This piece closes a servo motor's frame, carries the rear bearing and houses encoder and connectors. Datum: front joint face, z rearward, y up.

- Frame: 127 mm socket, 7.5 deep, O-ring 124 × 2; M6 × 60 screws at (±62.5, ±37.5); 3 mm dowel at (0, −67.2).
- Bearing 47 × 14 from z = −11, sliding, with a 2.2 mm wave washer behind; 250 N radial. Shaft tail: 18 mm, to z = 10.
- End turns: ring 80 to 112 mm, to z = −1.5; leads and lacing on them, to z = 1.3.
- Grommets (8 mm hole, 1.5 mm web) at radius 48; 40°, 120°, 160°, 200°.
- Encoder: 65 mm across, to z = 54; M3 at (±36, 0), z = 15.7. One M4 earth screw.
- Lid at z = 54: 126.9 × 6.5 spigot with O-ring 124 × 2, M4 on a 148 circle at 45°.
- Connectors on top, y = 71, z = 24: x = −22, base 44, hole 25, M3 on 36 square; x = 27, base 36, hole 18, M3 on 29 square. Gaskets 2 mm thick, 34 and 26 across.
- Room 160 mm square; coolant splash.
- 1,500 a year.

The piece is mostly hollow, with a wall across it near the front, so I cast it in A356 in a gravity die and machine joints, edges, seats and holes. From solid it would start as 3.5 kg.

The wall runs from z = 5 to 10, clear of the end turns. The bearing hub reaches forward from it, inside their ring, so bearing and winding share the same length. The seat is 47.02 mm, which lets the outer ring slide on its washer. Drafts of 5° in front and 2° behind free the cores.

The outline is a 142 mm square with its corners cut by 26 mm. That keeps a top about 90 mm wide for two connector bases of 44 and 36 mm. Their gaskets lie in recesses 1.6 mm deep, so each is squeezed by a fifth while the base sits on metal.

Cast posts bring the encoder's and earth screws up to z = 15.7. The wall is spot-faced from both sides to the 1.5 mm web that the grommets need.

CAD program (CadQuery, mm):

```python
"""Rear housing."""

import math
import cadquery as cq

SIDE = 142
HALF = SIDE / 2  # also the height of the top face above the axis
FLANGE_T = 16
HOUSING_L = 171
REAR_L = 54
CORNER_CUT, OCTAGON_R = 26, 3  # the eight-sided outline of rear housing and lid
CHAMFER = 0.5  # lead-ins and broken edges
REAR_X = -FLANGE_T - HOUSING_L
PITCH = {2.5: 0.45, 3: 0.5, 4: 0.7, 5: 0.8, 6: 1, 8: 1.25}
CLEAR = {2.5: 2.9, 3: 3.4, 4: 4.5, 5: 5.5, 6: 6.6}
SINK = {4: 8, 5: 11, 6: 12}
FRAME_SCREW_NEAR, FRAME_SCREW_FAR = 37.5, 62.5
SIDE_SCREWS = [(a * FRAME_SCREW_FAR, b * FRAME_SCREW_NEAR) for a, b in ((1, 1), (-1, 1), (-1, -1), (1, -1))]
REAR_SCREW_SEAT = 7
LID_CIRCLE = 148
LID_THREAD = 9
DOWEL_D, DOWEL_L, DOWEL_R = 3, 10, 67.2  # clocks each end shield
REAR_DOWEL = (0, -DOWEL_R)
DOWEL_PLAY = 0.2
SOCKET_D, SOCKET_L = 127, 7.5
SPIGOT_D, SPIGOT_L, SPIGOT_BORE = SOCKET_D - 0.1, 6.5, 118
RING_D = 124
GROOVE_FROM, GROOVE_W = 1.5, 2.8
CAST_DRAFT, CAST_R = 5, 3  # of the hollows in the castings
END_TURN = [(0, 49.5, 3.6, 4, 11, 12.9), (2, 51.9, 7.2, 21, 7.3, 14), (6.5, 52.2, 12.2, 49, 6.8, 14.4), (13.5, 52, 14.5, 85, 7.4, 13.6),
            (22.5, 52.2, 14.5, 83, 7, 14.2), (30, 48, 15, 90, 11.1, 13), (39, 43.9, 14.9, 100, 7.2, 13.4), (45, 44, 14.6, 99, 7.3, 13.5),
            (53, 43.9, 12.7, 126, 7.1, 13.8), (57.5, 43.8, 7.2, 156, 7, 13.9), (60, 45.1, 2.8, 176, 9.7, 11.3)]
CROWN = END_TURN[len(END_TURN) // 2]
APEX_R = CROWN[1]
REAR_BEARING = (20, 47, 14, 28.6)
REAR_BEARING_X = -176
WAVE_H = 2.2
WALL_FROM, WALL_TO = 5, 10
REAR_HUB_D, REAR_HUB_END = 59, REAR_X - REAR_BEARING_X
REAR_SEAT_D, REAR_SEAT_END = REAR_BEARING[1] + 0.02, REAR_HUB_END + REAR_BEARING[2] + WAVE_H
SHAFT_HOLE = 24
ROOM_D, ROOM_DRAFT = 124, 2
POST_D, POST_TOP, POST_R, POST_THREAD = 10, 15.7, 36, 6.5
EARTH_R, EARTH_ANGLE = 45, 75
LEAD_ANGLES, PTC_ANGLE, LEAD_HOLE = (60, 20, -20), 140, 8  # behind the coils, seen from the shaft end
GROMMET_D = 12
GROMMET_WEB = 1.5
GROMMET_SEAT_D, GROMMET_SEAT = GROMMET_D + 2, WALL_FROM + 1  # the wall is spot-faced from both sides to the grommet's web
CONNECTOR_BACK = 24
POWER = dict(across=22, screws=36, hole=25, gasket=34)
SIGNAL = dict(across=-27, screws=29, hole=18, gasket=26)
RECESS_DEPTH = 1.6
RECESS_ROOM = 4
CONNECTOR_THREAD = 6


def polar(radius, angle):
    return radius * math.cos(math.radians(angle)), radius * math.sin(math.radians(angle))


def circle_of(diameter, count, start=0):
    return [polar(diameter / 2, start + 360 * i / count) for i in range(count)]


def slope(length, angle):
    return length * math.tan(math.radians(angle))


LID_SCREWS = circle_of(LID_CIRCLE, 4, 45)
POSTS = circle_of(2 * POST_R, 2)
EARTH_POST = polar(EARTH_R, EARTH_ANGLE)
LEAD_HOLES = [polar(APEX_R, 180 - angle) for angle in (*LEAD_ANGLES, PTC_ANGLE)]


def section(points, rounded=(), radius=0):
    """Half section of a round piece from (radius, z) points; the corners in rounded get the radius."""
    half = cq.Sketch().polygon([*points, points[0]])
    for x, y in rounded:
        half = half.reset().vertices(cq.selectors.NearestToPointSelector((x, y, 0))).fillet(radius)
    return half.reset()


def turned(points, rounded=(), radius=0):
    return cq.Workplane("XZ").placeSketch(section(points, rounded, radius)).revolve(360, (0, 0, 0), (0, 1, 0))


def level(z):
    return cq.Workplane("XY", origin=(0, 0, z))


def placed(tool, workplane, points):
    """Copies of a piece at the points of a workplane."""
    return workplane.pushPoints(points).eachpoint(lambda loc: tool.val().moved(loc), True)


def drill_depth(d, thread):
    return thread + 2 * PITCH[d]


def tapped_hole(d, thread):
    """A blind metric thread down from z = 0, with its core hole and the drill's point."""
    core, deep = (d - PITCH[d]) / 2, drill_depth(d, thread)
    return turned([(0, 0), (d / 2, 0), (d / 2, -thread), (core, -thread), (core, -deep), (0, -deep - slope(core, 20))])


def sunk_hole(d, seat, length):
    """Counterbore and clearance hole for a cap screw, down from z = 0."""
    return turned([(0, 0), (SINK[d] / 2, 0), (SINK[d] / 2, -seat), (CLEAR[d] / 2, -seat), (CLEAR[d] / 2, -length), (0, -length)])


def flat_hole(d, deep):
    return turned([(0, 0), (d / 2, 0), (d / 2, -deep), (0, -deep)])


def spigot(face):
    """Outside of a spigot that stands down from the joint face, from its root to its end."""
    r, end, top = SPIGOT_D / 2, face - SPIGOT_L, face - GROOVE_FROM
    notch = [(r, top), (RING_D / 2, top), (RING_D / 2, top - GROOVE_W), (r, top - GROOVE_W)]
    return [(r, face), *notch, (r, end + CHAMFER), (r - CHAMFER, end)]


def socket(face):
    """The bore that takes a spigot, down from the joint face, with a lead-in for the O-ring."""
    r = SOCKET_D / 2
    return [(r + slope(1, 30), face), (r, face - 1), (r, face - SOCKET_L)]


WINDING_ROOM = [(SPIGOT_BORE / 2, -SPIGOT_L), (SPIGOT_BORE / 2 - slope(WALL_FROM + SPIGOT_L, CAST_DRAFT), WALL_FROM),
                (REAR_HUB_D / 2 + slope(WALL_FROM - REAR_HUB_END, CAST_DRAFT), WALL_FROM), (REAR_HUB_D / 2, REAR_HUB_END)]
REAR_SEAT = [(REAR_SEAT_D / 2 + CHAMFER, REAR_HUB_END), (REAR_SEAT_D / 2, REAR_HUB_END + CHAMFER), (REAR_SEAT_D / 2, REAR_SEAT_END), (SHAFT_HOLE / 2, REAR_SEAT_END)]
ROOM_FLOOR = (ROOM_D / 2 - slope(REAR_L - WALL_TO, ROOM_DRAFT), WALL_TO)


def post(top):
    """A cast boss on the bearing wall, with its fillet."""
    foot = (POST_D / 2 + slope(POST_TOP - WALL_TO, CAST_DRAFT), WALL_TO)
    head = (POST_D / 2 + slope(POST_TOP - top, CAST_DRAFT), top)
    return turned([(0, top), head, foot, (foot[0] + 2, WALL_TO), (foot[0] + 2, WALL_TO - 1), (0, WALL_TO - 1)], [foot], 1.5)


def connector_screws(kind):
    return circle_of(kind["screws"] * math.sqrt(2), 4, 45)


def connector_seat(kind):
    """The place of a connector on the rear housing, in that piece's coordinates."""
    return cq.Workplane(cq.Plane(origin=(-kind["across"], HALF, CONNECTOR_BACK), xDir=(1, 0, 0), normal=(0, 1, 0)))


def connector_hole_depth(kind):
    return math.ceil(HALF - math.sqrt((ROOM_FLOOR[0] - CAST_R) ** 2 - (abs(kind["across"]) + kind["hole"] / 2) ** 2))


rear = (
    cq.Workplane("XY")
    .rect(SIDE, SIDE)
    .extrude(REAR_L)
    .edges("|Z")
    .chamfer(CORNER_CUT)
    .edges("|Z")
    .fillet(OCTAGON_R)
    .faces("|Z")
    .edges()
    .chamfer(CHAMFER)
)
rear = (
    rear.union(turned([(0, 0), *spigot(0), (0, -SPIGOT_L)]))
    .cut(turned([(0, -SPIGOT_L), *WINDING_ROOM[:2], (0, WALL_FROM)], WINDING_ROOM[1:2], CAST_R))
    .union(turned([(0, WALL_TO), (APEX_R, WALL_TO), (APEX_R, WALL_FROM), *WINDING_ROOM[2:], (0, REAR_HUB_END)], WINDING_ROOM[2:3], CAST_R))
    .cut(turned([(0, REAR_HUB_END), *REAR_SEAT, (SHAFT_HOLE / 2, WALL_TO), ROOM_FLOOR, (ROOM_D / 2, REAR_L), (0, REAR_L)], [ROOM_FLOOR], CAST_R))
    .cut(turned([(0, REAR_L), *socket(REAR_L), (0, REAR_L - SOCKET_L)]))
)
rear = (
    rear.union(placed(post(POST_TOP), level(0), [*POSTS, EARTH_POST]))
    .cut(placed(tapped_hole(3, POST_THREAD), level(POST_TOP), POSTS))
    .cut(placed(flat_hole(4, POST_TOP - WALL_FROM), level(POST_TOP), [EARTH_POST]))
)
rear = (
    rear.copyWorkplane(level(WALL_TO))
    .pushPoints(LEAD_HOLES)
    .cboreHole(LEAD_HOLE, GROMMET_SEAT_D, WALL_TO - GROMMET_SEAT - GROMMET_WEB, WALL_TO - WALL_FROM)
    .cut(placed(flat_hole(GROMMET_SEAT_D, GROMMET_SEAT - WALL_FROM), level(GROMMET_SEAT), LEAD_HOLES))
)
rear = (
    rear.cut(placed(sunk_hole(6, REAR_SCREW_SEAT, REAR_L), level(REAR_L), SIDE_SCREWS))
    .cut(placed(tapped_hole(4, LID_THREAD), level(REAR_L), LID_SCREWS))
    .cut(level(0).pushPoints([REAR_DOWEL]).circle((DOWEL_D + DOWEL_PLAY) / 2).extrude(DOWEL_L / 2))
)
for kind in (POWER, SIGNAL):
    rear = (
        rear.copyWorkplane(connector_seat(kind))
        .cboreHole(kind["hole"], kind["gasket"] + RECESS_ROOM, RECESS_DEPTH, connector_hole_depth(kind))
        .cut(placed(tapped_hole(3, CONNECTOR_THREAD), connector_seat(kind), connector_screws(kind)))
    )

result = rear
```
